Hands can reach the turning gap at each wrist joint of our robot arm, and sixteen screw heads sit right beside it. Cover both.

Start from the Ø98 shoulder (Ø97 at the last joint) of the link that carries the cover. Its seat is Ø94 and 10 mm long, with the M3 heads at 5 mm, 0.3 mm below the surface. Then comes a 1 mm gap, and after it the Ø98 mouth of the neighbouring housing, which turns against this link at up to 210°/s. At the last joint the shoulder stands 0.4 mm further back, which adds 0.4 mm to every distance from it.

A rubber ring, 5.5 mm wide with a bore of Ø95.5, goes over the cover with its near edge 2.5 mm from the shoulder. It holds the cover on its seat and needs to be kept in place.

The cover is fitted after the joint is screwed together, with no free end to slide it over. It may touch the turning mouth now and then, without lubricant. Three per arm, 1,800 a year.

The ring may rub dry on painted or bare aluminium, so I choose acetal, which slides well and springs back. It is turned from tube, parted off and slit.

Since it cannot be slid on from an end, a 1 mm slit lets it open and go round the seat. The wall is 1.5 mm. Even bent quite straight, it would strain by only 0.75 / 47.75 = 1.6%.

The bore is Ø94, the seat's own size. The outside is Ø97, half a millimetre under the housings on each side, so the ring does not catch a sleeve. It is 10.6 mm wide in a space of 11, which closes the gap and leaves 0.2 mm of play at each end. At the last joint the space is 11.4 mm, and the play at the shoulder 0.6 mm. Pushed right back there, the ring leaves 0.8 mm of the gap open, still too narrow for a finger.

A groove 5.7 mm wide and 0.5 mm deep keeps the rubber ring in place. It starts 2.2 mm from the ring's edge, and its Ø96 floor stretches the rubber slightly, which holds the slit ring on its seat.

The model, in CadQuery:

```python
"""Small slide ring. z = 0 is its edge beside the shoulder, 0.2 mm from it (0.6 at the last joint); the turning mouth lies towards +z."""

import cadquery as cq

STEP = 2  # depth of the seat of a band or ring
RIM_GAP = 1  # between a housing's mouth and the rim that turns before it
SLIDE_T, SLIDE_PLAY, SLIDE_SLIT, SLIDE_GROOVE = 1.5, 0.2, 1, 0.5  # slit and groove

dia = 98
length = 10
seat = dia - 2 * STEP
blue = (2.5, 5.5)  # the blue ring: from the output flange's face, width


def groove_span(blue):
    """The groove for a blue ring (height above the output flange's face, width), from the slide ring's lower edge."""
    start = blue[0] - SLIDE_PLAY - 0.1
    return start, start + blue[1] + 0.2


slide_ring_width = length + RIM_GAP - 2 * SLIDE_PLAY
groove_d = seat + 2 * (SLIDE_T - SLIDE_GROOVE)
z0, z1 = groove_span(blue)

groove = (
    cq.Workplane("XY", origin=(0, 0, z0))
    .circle(dia / 2)
    .circle(groove_d / 2)
    .extrude(z1 - z0)
)
slit = cq.Workplane("XY").box(dia, SLIDE_SLIT, dia, centered=(False, True, True))

result = (
    cq.Workplane("XY")
    .circle(seat / 2 + SLIDE_T)
    .circle(seat / 2)
    .extrude(slide_ring_width)
    .cut(groove)
    .cut(slit)
)
```
